From a crawler's centre plane outward, its driven axle passes a mitre gear with a 3 mm bore and an M1.6 set screw at 4.7 mm on one side, then on both sides a 3 mm bore ball bearing from 6.1 to 8.6 mm, and a wheel whose 2 mm bore runs from 8.65 to 12.4 mm, with an M2 set screw at 10.7 mm. The axle must slide in from one side after gear and bearings are in place, and the wheels' hubs, not the axle, take up the end float on the bearings. It turns at about 360 rpm in a dry pipe, may see the motor's full stall torque of 21 mN m at one wheel, and is needed 10 times a year.

Because it goes in from the side, no part of the axle may be thicker than the bearing bore. The middle is ground to 2.98 mm, which slides through bearings and gear, and the ends step down to 1.98 mm for the wheels.

The steps lie at 8.4 mm, 0.2 mm inside the bearings' outer faces, so a hub meets the bearing's inner ring and never the step. The ends stop at 12.3 mm, just short of the bottom of the wheels' bores.

Each set screw gets a flat 2 mm long and 0.3 mm deep, milled as a notch with full diameter on both sides; a screw that loosens a little still can't slide off. All three flats face the same way, so one setting mills them.

Stainless 303 turns well and doesn't rust. With all 21 N mm in one end, shear stays under 25 MPa even reckoned on the 1.68 mm left at the flat.

CAD program (CadQuery, mm):

```python
"""Drive axle."""

import cadquery as cq

JOURNAL_D, AXLE_SHOULDER_Y, AXLE_CHAMFER = 2.98, 8.4, 0.2  # ground under size, to slide through bearings and gear
STUB_D = 1.98
FLAT_DEPTH = 0.3
FLAT_W = 2
NOTCH_Y = 10.7
DRIVE_END_Y = 12.3
SET_SCREW_AT = 4.7


def mirrored(points):
    """A whole outline from its half on the +y side."""
    return points + [(x, -y) for x, y in reversed(points)]


def flat_cutter(diameter, z):
    return cq.Workplane("XY", origin=(diameter / 2 - FLAT_DEPTH, 0, z)).box(
        diameter, diameter, FLAT_W, centered=(False, True, True)
    )


end = DRIVE_END_Y

half = [
    (JOURNAL_D / 2, AXLE_SHOULDER_Y - AXLE_CHAMFER),
    (JOURNAL_D / 2 - AXLE_CHAMFER, AXLE_SHOULDER_Y),
    (STUB_D / 2, AXLE_SHOULDER_Y),
    (STUB_D / 2, end - AXLE_CHAMFER),
    (STUB_D / 2 - AXLE_CHAMFER, end),
    (0, end),
]
shaft = (
    cq.Workplane("XZ")
    .polyline(mirrored(half))
    .close()
    .revolve(360, (0, 0, 0), (0, 1, 0))
)
for side in (-1, 1):
    shaft = shaft.cut(flat_cutter(STUB_D, side * NOTCH_Y))
shaft = shaft.cut(flat_cutter(JOURNAL_D, SET_SCREW_AT))

result = shaft
```
